- Needed: the rotating body of an outer-rotor motor. It carries 20 magnets round a stator and closes their magnetic circuit.
- Heights are from its closed front face.
- Magnets: 1.4 mm thick, 10 mm long, from 3.4 to 13.4 mm. The stator is 35 mm across and the air gap 0.3 mm.
- Stator coils begin 2.0 mm behind the front face.
- Shaft: knurled seat 6.08 mm across, from 3.1 to 7 mm, where a 7 mm collar stops the hub.
- The hub turns inside a fixed boss, whose 9.02 mm bore begins at 3.5 mm and must not be touched.
- A slower-turning part stands 0.5 mm in front of the face. At the centre, a 6.6 mm nose reaches 0.5 mm past the face and must not be touched.
- On assembly the cup passes through a 41.6 mm bore.
- It runs at up to 3,870 rpm and passes on 0.82 N m.
- Make 20,000 a year.

The magnets need a thin steel ring behind them, joined to a hub. Drawing both from one 1.2 mm DC01 blank avoids a joint, and the tools pay at 20,000 a year.

- The outside is 40.6 mm, which leaves 0.5 mm all round in the 41.6 mm bore. The cup is 13.5 mm deep, just past the magnets.
- The floor is 1.2 mm, so the coils have 0.8 mm of air.
- The hub is drawn inward and is 7 mm long. Its outside is 8.2 mm, which leaves 0.41 mm all round in the boss. Its bend opens a funnel at the front that clears the nose.
- A drawn wall is not true enough for a 0.3 mm air gap. The magnet seat is therefore bored to 38.4 mm and the hub to 6 mm in one clamping. The bored seat ends in a small step that places the magnets.
- Six 8 mm holes in the floor take out about 2.8 g.

In use the magnets are thrown outward against the wall. Zinc plating protects the steel.

The part in CadQuery (millimetres):

```python
"""Rotor cup, built up from its closed front face at z = 0.

STACK_Z, MAGNET_Z and CUP_Z are counted from the drive's mounting face, 16.8 mm in front of the cup's.
"""

import cadquery as cq

LEAD_IN = 0.3
STATOR_D = 35
STACK_Z, LAMINATIONS, LAMINATION_T = 20.3, 28, 0.35
STACK_L = LAMINATIONS * LAMINATION_T
AIR_GAP = 0.3
MAGNET_T = 1.4
MAGNET_L = 10
MAGNET_Z = STACK_Z + (STACK_L - MAGNET_L) / 2  # centred on the stator's stack, so the magnets don't pull the rotor along its axis
CUP_BORE = STATOR_D + 2 * (AIR_GAP + MAGNET_T)
CUP_Z, CUP_D, CUP_L, CUP_T, CUP_BEND = 16.8, 40.6, 13.5, 1.2, 2.4
HUB_D, HUB_BORE, HUB_L, HUB_BEND = 8.2, 6, 7, 1.8
VENTS, VENT_D, VENT_R = 6, 8, 11.4


def rims(part, *circles):
    """The round edges about Z at each (diameter, z)."""
    return part.edges("%CIRCLE").filter(
        lambda edge: any(abs(2 * edge.radius() - d) < 1e-3 and (edge.Center() - cq.Vector(0, 0, z)).Length < 1e-3
                         for d, z in circles))


rim, hub = CUP_D / 2, HUB_D / 2
cup = (
    cq.Workplane("XZ")
    .moveTo(hub - CUP_T, HUB_L)
    .lineTo(hub - CUP_T, CUP_T + HUB_BEND)
    .tangentArcPoint((hub + HUB_BEND, 0), relative=False)
    .lineTo(rim - CUP_T - CUP_BEND, 0)
    .tangentArcPoint((rim, CUP_T + CUP_BEND), relative=False)
    .lineTo(rim, CUP_L)
    .lineTo(rim - CUP_T, CUP_L)
    .lineTo(rim - CUP_T, CUP_T + CUP_BEND)
    .tangentArcPoint((rim - CUP_T - CUP_BEND, CUP_T), relative=False)
    .lineTo(hub + HUB_BEND, CUP_T)
    .tangentArcPoint((hub, CUP_T + HUB_BEND), relative=False)
    .lineTo(hub, HUB_L)
    .close()
    .revolve(360, (0, 0), (0, 1))
)
cup = cup.cut(cq.Workplane("XY").circle(HUB_BORE / 2).extrude(CUP_L))

# the magnets' seat, bored true to the hub
seat = cq.Workplane("XY").workplane(offset=MAGNET_Z - CUP_Z).circle(CUP_BORE / 2).circle(STATOR_D / 2).extrude(CUP_L)
cup = cup.cut(seat)
cup = rims(cup, (HUB_BORE, HUB_L), (CUP_BORE, CUP_L)).chamfer(LEAD_IN)

vents = cq.Workplane("XY").polarArray(VENT_R, 0, 360, VENTS).circle(VENT_D / 2).extrude(2 * CUP_T)
result = cup.cut(vents)
```
